Inside a small aircraft's wing, a servo hangs on a removable hatch in the lower skin. Design what the hatch is screwed to.

- Datum: the servo's output axis, where the pushrod's plane cuts it; x aft, y along the span toward the tip, z up.
- Hatch: x -22 to 42, y -62 to 20, 2 mm thick, inner face at z -10.5.
- Its four tapping screws, 2.9 × 9.5 mm, stand at x -15 and 35, y -56 and 14.
- Servo, posts and arm come out downward with the hatch. They fill x -19.3 to 39.3 and y -48.5 to -3.
- Support: a plywood rib's face at y -66.
- Room: x -28 to 46, y up to 25, z up to 13.
- Load: 250 N along x at y 0 and z -26, from a stalled servo.
- The other wing has the mirrored layout.
- 96 a year.

A rim round an opening, fixed at one end, has to hold screws that are undone now and then. Sintered PA12 takes tapping screws directly and bonds to the rib.

The frame is 70 × 90 × 9.5 mm. Its 64 × 58 mm window passes servo and posts with at least 1.5 mm to spare. The two sides are only 3 mm wide, because room is short there. The ends are 16 mm wide and carry the hatch and the four 2.3 mm pilot holes. The height gives each screw 7.5 mm of thread.

One 70 × 9.5 mm end is bonded to the rib. The stalled servo bends that joint by 250 N × 66 mm, and over 7,760 mm³ this is 2.1 MPa. The load lies 20 mm below the joint's middle, so it also twists the joint by 250 N × 20 mm, which gives 0.6 MPa of shear at its ends. Window and holes are symmetrical about the frame's middle, so the same piece fits both wings.

The model, in CadQuery:

```python
"""Servo frame."""

import cadquery as cq

HATCH_X, HATCH_Y, HATCH_Z = (-22, 42), (-62, 20), (-12.5, -10.5)  # from the servo's axis and the pushrod's plane
HATCH_HOLES = [(x, y) for x in (-15, 35) for y in (-56, 14)]
BAY_RIM, HATCH_LEDGE, PILOT = 4, 12, 2.3
HEIGHT = 9.5

middle = (sum(HATCH_X) / 2, sum(HATCH_Y) / 2)
width, length = HATCH_X[1] - HATCH_X[0], HATCH_Y[1] - HATCH_Y[0]

# The rim around the pocket over the hatch
frame = (
    cq.Workplane("XY", origin=(0, 0, HATCH_Z[1]))
    .moveTo(*middle)
    .rect(width + 2 * 3, length + 2 * BAY_RIM)
    .moveTo(*middle)
    .rect(width, length - 2 * HATCH_LEDGE)
    .extrude(HEIGHT)
    .edges("|Z")
    .fillet(1)
)

# The pilot holes of the hatch's screws
result = (
    frame.pushPoints(HATCH_HOLES)
    .circle(PILOT / 2)
    .cutBlind(HEIGHT)
)
```
